- Job: the threaded core of a reel's star wheel. Turning it compresses disc springs and so sets the drag; it must click and keep its place.
- Datum: shaft axis and the face of the thrust washer (8 × 14 mm) that the nut pushes on, z outward.
- Shaft thread: M8 × 0.5.
- A click plate lies from z = -0.8 to -0.3. Its two opposite spring fingers reach radius 8.6 and can give inward. The disc springs below it are 16 mm across.
- The aluminium star has an 11 mm bore from z = 1.2 to 4.9, and a 19.3 mm counterbore below that.
- Springs: 740 N when flat, after 1.8 mm of travel. One click should change their force by no more than about 15 N.
- Salt spray, greased thread, often turned under load.
- Yearly number: 12,000.

A thread turned often under 740 N shouldn't be aluminium, and stainless on stainless can gall. I turn the nut from phosphor bronze and nickel plate it, with the thread masked. Bronze on a stainless shaft is still a galvanic pair in salt water, so the thread relies on its grease. The nickel-plated shank in the aluminium star is a worse pair: pressed in dry, it lets salt water eat the star's bore. So I coat shank and flange with retaining compound and press them in while it is wet, which keeps the water out of the joint. The compound cures slowly on plating, so the star's bore and counterbore get an activator first. The bore wipes any surplus back to the flange, away from the thread.

- The shank is 11.05 mm across and is pressed into the star. The thread is 4.9 mm long.
- A 1.2 mm flange seats in the star's counterbore. From it a skirt reaches 1.3 mm down, round the click plate. Its bore, 16.5 mm, clears the springs.
- Twenty flutes, 0.3 mm deep, in the skirt catch the fingers. One click is 0.5/20 = 0.025 mm of travel, or 740/1.8 × 0.025 = 10 N. An even number lets both opposite fingers drop in together.

The part in FreeCAD (millimetres):

```python
"""Drag nut. Z points outward as in the brief, but starts lower: the thrust washer's face is at drag_nut_z = 36.9."""

import FreeCAD as App
import Part
from FreeCAD import Vector


boss_top = 31.5
shaft_d = 8
plate_t = 0.5
sleeve_top = boss_top + 0.8
thrust_t = 0.3
discs = 4
disc_h = 0.95
disc_z = sleeve_top
click_z = disc_z + discs * disc_h
drag_nut_z, drag_nut_d, cup_r, cup_bore_r, cup_depth, cup_t = click_z + plate_t + thrust_t, 11, 9.5, 8.25, 1.3, 1.2
clicks, click_d, click_depth = 20, 2.5, 0.3
star_top = 42.5
star_recess_z = star_top - 0.7

cup_z = drag_nut_z - cup_depth
cup_top = drag_nut_z + cup_t
click_at = Vector(-(cup_bore_r + click_depth - click_d / 2), 0, cup_z)
drag_nut_profile = [  # M8 x 0.5, pressed into the star with retaining compound on shank and flange
    (shaft_d / 2, drag_nut_z), (cup_bore_r, drag_nut_z), (cup_bore_r, cup_z), (cup_r, cup_z), (cup_r, cup_top), (drag_nut_d / 2 + 0.025, cup_top),
    (drag_nut_d / 2 + 0.025, star_recess_z - 0.5), (drag_nut_d / 2 - 0.15, star_recess_z), (shaft_d / 2, star_recess_z)]

click_bore = Part.makeCylinder(click_d / 2, drag_nut_z - cup_z, click_at)
click_bores = [click_bore.rotated(Vector(0, 0, 0), Vector(0, 0, 1), 360 / clicks * k) for k in range(clicks)]

points = [Vector(x, 0, z) for x, z in drag_nut_profile]
profile = Part.Face(Part.makePolygon(points + points[:1]))
nut = profile.revolve(Vector(0, 0, 0), Vector(0, 0, 1), 360)
nut = nut.cut(click_bores).removeSplitter()

result = nut
Part.show(result)
```
